We need 400 left end walls a year for a small desk box, 56 mm deep and 68 mm high, that also carry one end of a slow crankshaft. From the wall's middle, lid and bottom (4 mm thick, 60 mm apart) offer notches 10.2 mm wide and 4 mm deep, while front and rear walls bring 4 mm thick tabs at mid height, 16 mm wide in front and 15.7 mm on the removable rear one. The shaft's flanged bush, 4 mm in diameter and 2.5 mm long behind its flange, sits on the inner face 5 mm forward of the middle and 8 mm above it, takes less than 10 N, and must not show outside.

A bearing seat that stays hidden sets the order of work here: the outline is cut through by laser, and the seat is routed afterwards from the inside. The seat is 4.05 mm wide and 2.6 mm deep, so the bush goes fully home on its flange and 1.4 mm of the 4 mm walnut remains outside.

The wall is 60 mm high between lid and bottom. A 10 mm tab at each end runs through to their outer faces and fixes it both ways while the glue sets. The notches for front and rear tabs are 16.2 mm wide and 4 mm deep; the rear tab so has 0.5 mm of play and can slide out.

The grain is upright, which keeps the height steady. The outer edges are rounded to 1 mm.

CAD program (build123d, mm):

```python
"""Left panel, lying flat with its outer face up.

The origin is the middle of the inner face; x runs to the box's front and y up the wall.
CRANK_Y counts from the middle to the rear, CRANK_Z and MID_Z from the desk up.
"""

from build123d import *

BOX_D = 56
BOX_H = 68
WALL = 4
EDGE_R = 1
SIDE_TAB = 16
END_TAB = 10
FIT = 0.2
PAD_H = 1
MID_Z = PAD_H + BOX_H / 2
CRANK_Y = -5
CRANK_Z = 43
BUSH_SEAT_D, BUSH_SEAT_DEPTH = 4.05, 2.6
Z_MIN = (Align.CENTER, Align.CENTER, Align.MIN)


def eased_board(length, width, corners=False):
    """A wall-thick board whose outer edges are rounded."""
    with BuildPart() as board:
        Box(length, width, WALL, align=Z_MIN)
        edges = board.edges().group_by(Axis.Z)[-1]
        fillet(edges + board.edges().filter_by(Axis.Z) if corners else edges, EDGE_R)
    return board.part


def left_panel_outline():
    with BuildSketch() as outline:
        Rectangle(BOX_D, BOX_H - 2 * WALL)
        Rectangle(END_TAB, BOX_H)
        with GridLocations(BOX_D, 0, 2, 1):
            Rectangle(2 * WALL, SIDE_TAB + FIT, mode=Mode.SUBTRACT)
    return outline.sketch


with BuildPart() as panel:
    add(eased_board(BOX_D, BOX_H))
    extrude(left_panel_outline(), WALL, mode=Mode.INTERSECT)
    with Locations((-CRANK_Y, CRANK_Z - MID_Z, 0)):  # blind seat of the crankshaft's bush
        Cylinder(BUSH_SEAT_D / 2, BUSH_SEAT_DEPTH, align=Z_MIN, mode=Mode.SUBTRACT)

result = panel.part
```
